A battery-driven curtain opener has one round push button on its front. It passes the finger's push to a switch on the circuit board inside.

All depths count from the outer face of the housing, on the button's axis:
- Hole in the housing wall: 7.0 mm across, from 0 to 1.8 mm deep.
- Behind it, a guide bore 9.1 mm across, from 1.8 to 6.4 mm deep, open to the inside.
- Switch plunger: 3.5 mm across, top at 11.95 mm, travel 0.3 mm, 1.6 N. It has its own return spring. The switch's body round it is 6 mm square, with its top at 13.45 mm.
- The button is flush at rest, can't fall out to the front and is put in from inside.
- Tolerances must never hold the switch closed.
- The housing is the fire enclosure of a lithium pack, UL 94 V-0, and the button closes a hole in it.
- 100,000 a year.

The button has to stay captive, run straight and reach a switch 12 mm down without resting on it. I mould it in one piece in ABS V0, the fire enclosure's own material.

The head is 6.7 mm across, 0.15 mm clear all round in the hole. Behind it a skirt of 8.8 mm and 4 mm length runs in the guide bore. Its shoulder is wider than the hole, so the button can't come out.

A 2.4 mm stem ends 11.65 mm behind the face. That leaves 0.3 mm to the plunger, so the full stroke is 0.6 mm. The plunger pushes the button back only 0.3 mm, so with nothing else to return it, it could rest 0.3 mm too deep after a press, and loose. So a light steel compression spring goes round the stem, 5.5 mm across, of 0.25 mm wire, with 5 active coils and 15 mm free length. It stands between the step inside the skirt, 2.8 mm deep, and the switch's body, clear of the plunger, and holds the button out with about 0.2 N. It is a separate part, put in from inside after the button.

The skirt is hollow, with a wall of about 1.5 mm, and the face is 1.5 mm thick, so only the stem's root is thick enough to leave a faint sink mark. A flat on the skirt, 3.9 mm from the axis, takes the gate, and its mark stays clear of the guide bore.

The part in CadQuery (millimetres):

```python
"""Button. From its face inward."""

import cadquery as cq

DEPTH = 43
ROUND = DEPTH / 2
DRAFT = 1
FINE = 0.6
BUTTON_D = 7
WALL = 1.8
SKIRT_D, SKIRT_L, SKIRT_FLAT = 8.8, 4, 3.9
BUTTON_GAP = 0.3
BOARD_T = 1.2
BOARD_REAR = -3.35
BOARD_FRONT = BOARD_REAR - BOARD_T
SWITCH_H = 5


def post(start, end, d, draft=FINE):
    """Round boss from start to end; it narrows on the way by the draft."""
    return (
        cq.Workplane("XY", origin=(0, 0, start))
        .workplane(invert=end < start)
        .circle(d / 2)
        .extrude(abs(end - start), taper=draft)
    )


button = post(WALL, 0, BUTTON_D - 0.3, DRAFT).faces("<Z").edges().fillet(0.2)

# keeps the gate's mark off the guide
beyond_flat = (
    cq.Workplane("XY")
    .box(SKIRT_D, 2 * SKIRT_D, 2 * (WALL + SKIRT_L), centered=(False, True, True))
    .translate((SKIRT_FLAT, 0, 0))
)
skirt = post(WALL, WALL + SKIRT_L, SKIRT_D).cut(beyond_flat)

result = (
    button.union(skirt)
    .cut(post(WALL + SKIRT_L, WALL + 1, SKIRT_D - 3, DRAFT))  # the return spring stands on the step at its end
    .cut(post(WALL + 1, WALL - 0.3, BUTTON_D - 2.2, DRAFT))
    .union(post(WALL - 0.3, ROUND + BOARD_FRONT - SWITCH_H - BUTTON_GAP, 2.4))
)
```
